A folding outdoor table rests on two of these, one fixed in each outer leg, and a slotted wooden rail drops over each as the table opens. From the leg's face, the rail occupies 4 to 19 mm out and its slot is 7.5 mm wide; inwards, a flush M6 insert with an 8 mm core has thread from 1.5 to 12 mm deep. The rail presses with 210 N at its mid-thickness and mustn't slip off sideways, the assembly bench uses a 4 mm hexagon key for every bolt, and the yearly quantity is 40,000.

The load sits 11.5 mm out from the leg, so bending at the face is 210 × 11.5 = 2,415 N mm. On a plain 7 mm shank that is 72 MPa. On the M6 thread's core alone it would be over 200 MPa, so I want the shank's shoulder tight against the insert's 8 mm core. A 1 mm neck under the shoulder keeps the thread from stopping it short.

The shank is 20.5 mm long, which gives the rail 1.5 mm of side play. A 14.5 mm head covers the slot well on both sides. The 7 mm diameter leaves 0.5 mm of play in the slot.

At 40,000 a year, cold heading from 304 stainless wire beats turning: two blows form the head and shank, and the thread is rolled. Tumbling takes off sharp edges, and passivating helps it stay clean in the rain.

The model, in FreeCAD:

```python
"""Locking pin. z = 0 is the underside of the head, +z points away from the leg, and the leg's face is at z = -20.5."""

import math

import FreeCAD as App
import Part
from FreeCAD import Vector

RAIL_T = 15
SPACER_T = 19
LEG_T = 15
M6, BOLT_HEAD, BOLT_HEAD_T, HEAD_EASE, KEY, KEY_DEPTH = 6, 14.5, 2, 1.2, 4, 2.6
BOLT_SHANK = 5.35
BOLT_POINT = 0.6
PIN_D = 7
PIN_THREAD, PIN_NECK = 11, 1  # tightened to 2.5 N m
PIN_PLAY = 1.5  # between a pin's head and the rail
PIN_SHANK = SPACER_T - LEG_T + RAIL_T + PIN_PLAY


def socket_head(shank_d, length):
    """Flat head with a 4 mm hexagon socket on a plain shank."""
    r = KEY / 2 / math.cos(math.pi / 6)
    corners = [
        Vector(r * math.cos(i * math.pi / 3), r * math.sin(i * math.pi / 3), BOLT_HEAD_T - KEY_DEPTH)
        for i in range(6)
    ]
    socket = Part.Face(Part.makePolygon(corners + corners[:1])).extrude(Vector(0, 0, KEY_DEPTH))
    head = Part.makeCylinder(BOLT_HEAD / 2, BOLT_HEAD_T)
    rim = [e for e in head.Edges if e.BoundBox.ZMin > BOLT_HEAD_T - 0.01]
    head = head.makeFillet(HEAD_EASE, rim)
    shank = Part.makeCylinder(shank_d / 2, length, Vector(0, 0, -length))
    return head.fuse(shank).cut(socket)


blank = socket_head(PIN_D, PIN_SHANK)
neck = Part.makeCylinder(BOLT_SHANK / 2, PIN_NECK, Vector(0, 0, -PIN_SHANK - PIN_NECK))
tip_z = -PIN_SHANK - PIN_THREAD
thread = Part.makeCylinder(M6 / 2, PIN_THREAD - PIN_NECK, Vector(0, 0, tip_z))
tip = [e for e in thread.Edges if e.BoundBox.ZMax < tip_z + 0.01]
thread = thread.makeChamfer(BOLT_POINT, tip)
pin = blank.multiFuse([neck, thread])

result = pin
Part.show(result)
```
